The thumb rests on this part each time it works a pipette, pressing with up to 40 N. It closes the open top of a knob, whose rim is 13.4 mm across with two flats 11.6 mm apart and a 9.8 mm hollow inside; measured down from the rim's top face, a groove 12.6 mm across runs from 1.0 to 1.8 mm, and a loose ring 17.8 mm wide begins at 1.9 mm. Staff must be able to take it off with a small screwdriver to reach a nut in the hollow, and a full press sinks the knob's head partly into an 18.8 mm well. It is steamed at 121 °C and wiped with ethanol; plan for 20,000 a year.

Thumb load should go into the knob's rim and not into the snap, so the cap's ceiling rests on the rim's top face. Between the rim's sides the roof spans 9.8 mm. As a 1.4 mm disc supported at its edge it sees about 0.41 × 40 / 1.4² = 8 MPa, which plain PP carries.

A bead 12.8 mm across snaps into the groove and catches 0.3 mm under the rim. PP is tough enough to stretch over the rim, and the bead also strips off the mould's core without moving parts. It is ramped on both sides, so the cap can come off as well as go on. A notch 5 mm wide and 0.8 mm high in the lower edge takes the screwdriver.

The outside is 17.4 mm across, which clears the well by 0.7 mm a side. The top edge is rounded to 1.6 mm for the thumb.

CAD program (OpenSCAD, mm):

```openscad
// Knob cap. z = 0 is its lower edge, 1.8 mm below the rim's top face, and z points up to the thumb.
// CAP_Z and KNOB_TOP are the heights of that edge and that face along the whole pipette.

$fn = 96;

CAP_Z = 218.1;
KNOB_TOP = 219.9;
RIM_R = 6.7;

inside = KNOB_TOP - CAP_Z;
top = inside + 1.4;
base_r = 8.7;
top_r = 8.6;
round_r = 1.6;
eps = 0.01;

// tapered wall with a rounded top edge
module body() {
    taper = atan((base_r - top_r) / top);
    round_z = top - round_r;
    wall_r = base_r - round_z * tan(taper);
    round_x = wall_r - round_r / cos(taper);
    steps = 24;

    rotate_extrude()
        polygon(concat(
            [[0, 0], [base_r, 0]],
            [for (i = [0 : steps])
                let (a = taper + (90 - taper) * i / steps)
                [round_x + round_r * cos(a), round_z + round_r * sin(a)]],
            [[0, top]]
        ));
}

// snap bead, ramped both ways
module recess() {
    rotate_extrude()
        polygon([
            [0, -eps], [RIM_R, -eps], [RIM_R, 0],
            [RIM_R - 0.3, 0.35], [RIM_R - 0.3, 0.45],
            [RIM_R + 0.08, 0.83], [RIM_R + 0.08, inside],
            [0, inside]
        ]);
}

// pry notch
module notch() {
    translate([-2.5, 7.7, -0.8])
        cube([5, 1.3, 1.6]);
}

difference() {
    body();
    recess();
    notch();
}
```
